A 50 kg drawer with a flat stainless base must slide 450 mm forward for service, in a cleanroom, without grease. It runs on two strips, which are what I need from you.

Each strip lies on a steel runner 30 mm wide. Measured from the runner's middle, the runner has M5 threads at ±260 mm. At ±330.5 mm, M6 bolts come down through the drawer's base and through the strip into the frame. The frame supports the strip out to ±345.5 mm. The rails' height will be set to suit your thickness.

Drawn right out, the drawer overhangs, and the front end of each strip then carries about 400 N. Nothing may stand above the sliding face. There are two strips to a drawer and two drawers to a cabinet, so 600 a year.

Without grease the strip itself has to slide, so it is UHMW-PE, which runs dry on stainless steel. It is sawn from 25 mm wide strip, and a router cuts the holes and lead-ins.

It is 687 mm long, so its ends reach past the outer bolts and lie on the frame, where the overhanging drawer presses hardest. If 10 mm of its length and 20 mm of its width carry the 400 N, the pressure is 400 / (20 × 10) = 2 MPa.

The thickness is 8 mm. The countersunk M5 heads at ±260 mm are 3.1 mm deep and lie flush, which leaves 4.9 mm of plastic under them. The drawer's M6 bolts pass through plain 6.6 mm holes. The top edges at both ends have 2 mm chamfers, so the base plate's edge rides up instead of catching. The strip is alike end for end and fits all four places.

The part in build123d (millimetres):

```python
"""Slide strip."""

from build123d import *

DEPTH = 711
PANEL_T = 12
SKIN_T = 8
TUBE = 30
BACK_Y = DEPTH - SKIN_T
POST_Y = (PANEL_T + TUBE / 2, BACK_Y - TUBE / 2)
MID_Y = sum(POST_Y) / 2
SIDE_LENGTH = POST_Y[1] - POST_Y[0] - TUBE
SIDE_RAIL_HOLES = (-260, 260)
STRIP_T, STRIP_LEAD = 8, 2
UP = (0, 0, 1)
LOW, HIGH = (Align.CENTER, Align.CENTER, Align.MIN), (Align.CENTER, Align.CENTER, Align.MAX)
CLEAR = {3: 3.4, 4: 4.5, 5: 5.5, 6: 6.6, 8: 9}
SUNK_HEAD = 11.2  # ISO 10642 M5


def at_z(points, z):
    return [(x, y, z) for x, y in points]


def boss(points, way, d, length, mode=Mode.ADD):
    with Locations(*[Plane(p, z_dir=way).location for p in points]):
        Cylinder(d / 2, length, align=LOW, mode=mode)


def drill(points, way, d, depth):
    boss(points, way, d, depth, Mode.SUBTRACT)


def countersink(points, t):
    """Through holes for ISO 10642 M5 in a sheet that lies on z = 0."""
    drill(points, UP, CLEAR[5], t)
    with Locations(*at_z(points, t)):
        Cone(2.5, SUNK_HEAD / 2, SUNK_HEAD / 2 - 2.5, align=HIGH, mode=Mode.SUBTRACT)


with BuildPart() as strip:
    Box(25, SIDE_LENGTH + 2 * TUBE - 4, STRIP_T, align=LOW)
    chamfer(strip.edges().filter_by(Axis.X).group_by(Axis.Z)[-1], STRIP_LEAD)
    countersink([(0, y) for y in SIDE_RAIL_HOLES], STRIP_T)
    drill([(0, y - MID_Y) for y in POST_Y], UP, CLEAR[6], STRIP_T)

result = strip.part
```
